Track chains wear longer, so the front wheel of each track on a small rover must move forward to suit.
- Two frames stand 17.5 mm apart. A fixed M4 axle passes through both and can be drawn tight to 0.4 N m. It stands 0.75 mm ahead of the wheel's centre with a new track, and 1.3 mm above it.
- The wheel is 12 mm wide and starts 1.5 mm from the inner frame, with a spacer between. It has two bearings of 12 mm bore, whose inner rings are 14.9 mm across.
- The wheel must move at least 2 mm forward of its place with a new track, and slightly back to close the chain.
- Adjustment is by a 2.5 mm hexagon key from outside, through an arc slot in the outer frame, 3.4 mm wide and 70° long, 9.5 mm from the axle.
- The track pulls with up to 32 N.
- Twenty a year.

Turning a journal about an axle that stands off its centre moves the wheel without a sliding joint. A throw of 1.5 mm gives up to 3 mm of travel, of which 0.75 + 1.5 = 2.25 mm lies forward of the wheel's place with a new track.

The piece is 17.5 mm long, so the axle clamps it between the frames. At 0.4 N m an M4 thread pulls about 0.4 / (0.2 × 0.004) = 500 N. With friction of 0.2 at 4 mm radius, one end face holds 400 N mm. The track turns it with only 32 × 1.5 = 48 N mm.

The journal is 13.7 mm long, which leaves the bearings 0.2 mm of float. A 15 mm shoulder then meets the inner ring only. The dial, 28 mm across, has eight key holes at 45°, so one always lies in the 70° slot.

It is printed solid in PETG, standing on the dial. The journal is then skimmed to 11.98 mm, a push fit that a print does not reach. A print at that finished size would leave nothing to skim, so the program draws the journal at 12.5 mm, with 0.26 mm to come off all round. The chamfer at the journal's end is cut again after skimming.

The part in FreeCAD (millimetres):

```python
"""Eccentric. The axle passes along z; the journal of the front bearings and the dial stand off it toward +x."""

import math

import FreeCAD as App
import Part
from FreeCAD import Vector

GAP = 0.3  # play of a printed fit
FIT = 0.1  # play in a reamed hole
LEAD_IN = 0.5
TRACK_X = 96
WHEEL_W = 12
WHEEL_IN = TRACK_X - WHEEL_W / 2
BEARING_FLOAT = 0.2
BEARING = dict(bore=4, inner=6.9, shoulder=11.2, d=13)  # only the bore counts here: it is the axle's diameter
FRONT_BEARING = dict(bore=12, inner=14.9, shoulder=19.2, d=21)  # ball bearing 6801
FRONT_SPACER_D = 15
SPACER_L = 1.5
AXLE_SEAT = BEARING["bore"] + 2 * FIT  # the printed hole for the M4 axle
THROW = 1.5
JOURNAL_D, JOURNAL_L = FRONT_BEARING["bore"] + 0.5, SPACER_L + WHEEL_W + BEARING_FLOAT  # as printed; then skimmed to 11.98, a push fit
DIAL_D = 28
DIAL_T = 3
DIAL_HOLE_R = 9.5
DIAL_HOLES = 8
FRAME_X = WHEEL_IN - SPACER_L
OUTER_X = 106


def rod(d, start, end):
    way = Vector(*end) - Vector(*start)
    return Part.makeCylinder(d / 2, way.Length, Vector(*start), way)


def mouth(d, at, way):
    """The lead-in of a hole that runs from at along way."""
    return Part.makeCone(d / 2 + LEAD_IN, d / 2, LEAD_IN, Vector(*at), Vector(*way))


length = OUTER_X - FRAME_X
journal = rod(JOURNAL_D, (THROW, 0, 0), (THROW, 0, JOURNAL_L))
journal = journal.makeChamfer(GAP, [e for e in journal.Edges if e.CenterOfMass.z < 0.01])
spacer = rod(FRONT_SPACER_D, (THROW, 0, JOURNAL_L), (THROW, 0, length))
dial = rod(DIAL_D, (THROW, 0, length - DIAL_T), (THROW, 0, length))
eccentric = journal.multiFuse([spacer, dial]).removeSplitter()

eccentric = eccentric.cut(rod(AXLE_SEAT, (0, 0, 0), (0, 0, length)))
eccentric = eccentric.cut(mouth(AXLE_SEAT, (0, 0, 0), (0, 0, 1)))
for i in range(DIAL_HOLES):
    angle = math.radians((i + 0.5) * 360 / DIAL_HOLES)
    x, y = DIAL_HOLE_R * math.cos(angle), DIAL_HOLE_R * math.sin(angle)
    eccentric = eccentric.cut(rod(3, (x, y, length - (DIAL_T - 1)), (x, y, length)))

result = eccentric
Part.show(result)
```
